Behind the main housing of an underwater vehicle, eight cables and two battery cores need a fixed point to be tied to. The mounting face is a cradle's flat rear face with two tapped M3 holes, 31.5 mm either side of the housing's axis and 54.5 below it; a clip 4 mm thick already lies on that face out to 58.25 mm radius. Four cables a side, up to 6.3 mm thick, run astern 72 below the axis, from 12 to 33 mm off centre. The two cores, sheathed to 7.2 mm, rise side by side on the centreline, 37 behind the face, and need ties at 65 and 76 below the axis. Below them the battery's cap, 44.5 mm in radius about an axis 127.3 lower, must draw straight astern. Allow for a sideways tug of 50 N on the cores, and for 4.8 mm ties in seawater. We need 20 a year.

Tongues, slots and a fin point in different directions, and only 20 are made, so I print it in nylon powder. PA12 is tough enough for tugs and does not corrode.

A 4 mm plate takes the two screws, its upper edge cut to 58.75 mm radius to pass the clip. The cables lie against its underside. On each side a tongue 21 mm wide and 3 mm thick stands over its four cables; one tie goes round all, and a 2 mm lip at the end keeps it on.

A central fin reaches 33.4 mm back and just meets the cores. Two slots leave a 4 mm bar at its end for the ties. Its lower edge stays nearly 2 mm above the battery cap's way out.

The fin is 7.2 mm thick and 8.9 mm high at the plate. A tug of 50 N at 33 mm gives 1,650 / 76 = 22 MPa there, under half of what PA12 holds.

The model, in build123d:

```python
"""Cable cleat. On the rear cradle's outer face; a tie goes round each tongue and its four cables, and two round the fin's end and the battery cores.

The origin lies on the main housing's axis, in the plane of that face; y is up and z astern. Heights and lengths of the vehicle are converted to these.
"""

import math
from build123d import *

M3_CLEAR = 3.4
FOOT_Z = 43  # lower edge of the side panels; the ballast hangs below it
FLOOR_H, DECK_H = 9, 193  # underside of the bottom panel and top of the centre panels, above that edge
MAIN_H, BOW_H = 199, 91  # axes of the main and the bow housing, likewise
FLOOR_Z, DECK_Z, MAIN_Z, BOW_Z = (FOOT_Z + h for h in (FLOOR_H, DECK_H, MAIN_H, BOW_H))
CLIP_W = 8.5
BIG_PCD = 108
MAIN_L = 298
LIP_T = 7
CAP_T = 6
CAP_Y = MAIN_L / 2 + LIP_T + CAP_T  # the mounting face, flush with the rear cap, astern of the vehicle's middle
CORE_SHEATH, CORE_TURN, CORE_TIES = 7.2, 199, (166, 177)  # a battery core's sheath, how far astern of the vehicle's middle the cores rise, and the heights of their ties
LANE_Z = FOOT_Z + 127
LANE_X = 22.5
LANE_PITCH = 7
CLEAT_T, CLEAT_L, CLEAT_TONGUE, CLEAT_SCREW = 4, 14, 3, (31.5, -54.5)  # the plate's thickness, the tongues' reach from the mounting face and their thickness, and a screw's place
CLEAT_FIN, CLEAT_BAR, CLEAT_SADDLE, CLEAT_SLOT = (161, 182), 4, (13, 2), (6, 3)  # heights of the fin's lower and upper edge, above the battery cap's way out; the bar's thickness; width and thickness of the saddle at the fin's end; and a slot's height and depth
MOTOR_CABLE = 6.3
HIGH = (Align.CENTER, Align.CENTER, Align.MAX)


def bend(before, corner, after, radius):
    """Start, middle and end of the arc that rounds a corner."""
    a, b = (before - corner).normalized(), (after - corner).normalized()
    half = math.radians(a.get_angle(b)) / 2
    reach = radius / math.tan(half)
    return corner + a * reach, corner + (a + b).normalized() * (radius / math.sin(half) - radius), corner + b * reach


def outline(corners, plane=Plane.XY):
    """The face inside corners (x, y) or (x, y, radius)."""
    points = [Vector(c[0], c[1]) for c in corners]
    arcs = [bend(points[k - 1], p, points[(k + 1) % len(points)], c[2]) if len(c) > 2 and c[2] else (p, None, p) for k, (p, c) in enumerate(zip(points, corners))]
    edges = []
    for arc, following in zip(arcs, arcs[1:] + arcs[:1]):
        if arc[1] is not None:
            edges.append(Edge.make_three_point_arc(*arc))
        edges.append(Edge.make_line(arc[2], following[0]))
    face = Face(Wire(edges))
    return plane * (face if face.normal_at().Z > 0 else -face)


def both_sides(half):
    """Corners of a half outline, closed by their mirror image."""
    return half + [(-x, *rest) for x, *rest in reversed(half) if x]


def span(x, y, z, mode=Mode.ADD):
    """A block between limits."""
    with Locations((sum(x) / 2, sum(y) / 2, sum(z) / 2)):
        Box(abs(x[1] - x[0]), abs(y[1] - y[0]), abs(z[1] - z[0]), mode=mode)


CLEAT_SCREWS = both_sides([CLEAT_SCREW])
LANE_SPREAD = 3 * LANE_PITCH  # between the outer two cables of a side
CLEAT_LOW = LANE_Z - MAIN_Z + MOTOR_CABLE / 2  # the cables lie against its underside

x, y = CLEAT_SCREW
(low, high), end = (z - MAIN_Z for z in CLEAT_FIN), CORE_TURN - CORE_SHEATH / 2 - CAP_Y
with BuildPart() as cleat:
    with BuildSketch():
        add(outline(both_sides([(x + 6, CLEAT_LOW, 2), (x + 6, y + 5, 4)])))
        Circle(BIG_PCD / 2 + CLIP_W / 2 + 0.5, mode=Mode.SUBTRACT)
        with Locations(*CLEAT_SCREWS):
            Circle(M3_CLEAR / 2, mode=Mode.SUBTRACT)
    extrude(amount=CLEAT_T)
    for s in (-1, 1):
        across = (s * (LANE_X - LANE_SPREAD / 2), s * (LANE_X + LANE_SPREAD / 2))
        span(across, (CLEAT_LOW, CLEAT_LOW + CLEAT_TONGUE), (0, CLEAT_L))
        span(across, (CLEAT_LOW, CLEAT_LOW + CLEAT_TONGUE + 2), (CLEAT_L - 2, CLEAT_L))  # it keeps the tie on
    extrude(outline([(high, 0), (CLEAT_LOW, 0), (CLEAT_LOW, CLEAT_T), (low, end / 2, 10), (low, end), (high, end)], Plane.YZ), amount=CORE_SHEATH / 2, both=True)
    with Locations((0, (low + high) / 2, end)):
        Box(CLEAT_SADDLE[0], high - low, CLEAT_SADDLE[1], align=HIGH)
    with Locations(*[(0, z - MAIN_Z, end - CLEAT_BAR) for z in CORE_TIES]):
        Box(CLEAT_SADDLE[0], *CLEAT_SLOT, align=HIGH, mode=Mode.SUBTRACT)

result = cleat.part
```
